A removable post between two cabinet doors is held at its ends by small fixed lugs. This one serves three of the four places. Datum: the edge of the door opening, at its centreline.

- Sits on the rear face of the front panel and reaches into the opening.
- The post's web lies on its front, with two 4.8 mm holes 14 mm apart, 12 mm inside the edge. The post is screwed on from the front, many times over the years.
- The post's rear lips are 40 mm apart and must pass over the lug.
- It backs a sponge seal in the 3 mm joint between post and edge. Door gaskets cross that joint 17 mm to each side of the centreline.
- At the lowest place the floor is 50.2 mm outside the edge, and the lug must meet it. At the other two, lugs face each other between openings 106 mm apart.
- Load: 56 N forward at the screws.
- 900 a year.

Here the thread matters more than the strength. The post comes off whenever shelves are taken out, so its M4 screws need a lasting hold. I use 4.76 mm plate of 304, which gives 4.76 / 0.7 = 6.8 turns. The screws are stainless too and can seize in it when dry, so they get a little anti-seize paste whenever the post goes back on. Bending is slight: 56 N x 12 mm on a section of 143 mm³ is 5 MPa.

The width follows from two neighbours. It must be under 40 mm to pass the post's lips, and over 34 mm to back the seal where the gaskets cross. At 38 mm it has 1 mm of play on each side and reaches 2 mm past the gaskets' lines.

Outside the opening the lug is 50.2 mm long, so the lowest one touches the floor and can be welded to it as well as to the panel. Two of them facing each other take 100.4 of the 106 mm, so one part suits all three places. Inside, it extends 24 mm, twice the distance to the screws.

It is laser-cut, with 2 mm corner radii, then drilled and tapped.

The part in FreeCAD (millimetres):

```python
"""Post lug. The origin lies midway between the screw holes, 12 mm inside the opening's edge, on the front face; +y runs outward past that edge, +z to the rear."""

import FreeCAD as App
import Part
from FreeCAD import Vector

H = 1890
PLATE_T = 4.76
BASE = 94
CAP_H = 44
FLANGE = 18
RAIL = 30
TOP = H - CAP_H
FLOOR_Z = BASE + FLANGE
OPENING_H = 770
LUG_W = 38
LUG_OUT = 24
POST_SCREW = 12
POST_SCREWS = 14
DOOR_H = 834
BUSH_FLANGE, SHIM_T, SHIMS = 3, 1.6, 2  # a door stands on nylon shims and has 2.8 of play above it
DOOR_GAP = SHIMS * SHIM_T + BUSH_FLANGE
RAIL_ZS = (BASE, (BASE + TOP) / 2)
DOOR_ZS = [z + RAIL + DOOR_GAP + DOOR_H / 2 for z in RAIL_ZS]
LUG_LAP = DOOR_ZS[0] - OPENING_H / 2 - FLOOR_Z

lap = LUG_LAP

p = Part.makeBox(LUG_W, LUG_OUT + lap, PLATE_T, Vector(-LUG_W / 2, POST_SCREW - LUG_OUT, 0))
p = p.makeFillet(2, [e for e in p.Edges if e.BoundBox.ZLength > PLATE_T / 2])
for x in (-POST_SCREWS / 2, POST_SCREWS / 2):
    p = p.cut(Part.makeCylinder(4 / 2, PLATE_T + 2, Vector(x, 0, -1)))

result = p
Part.show(result)
```
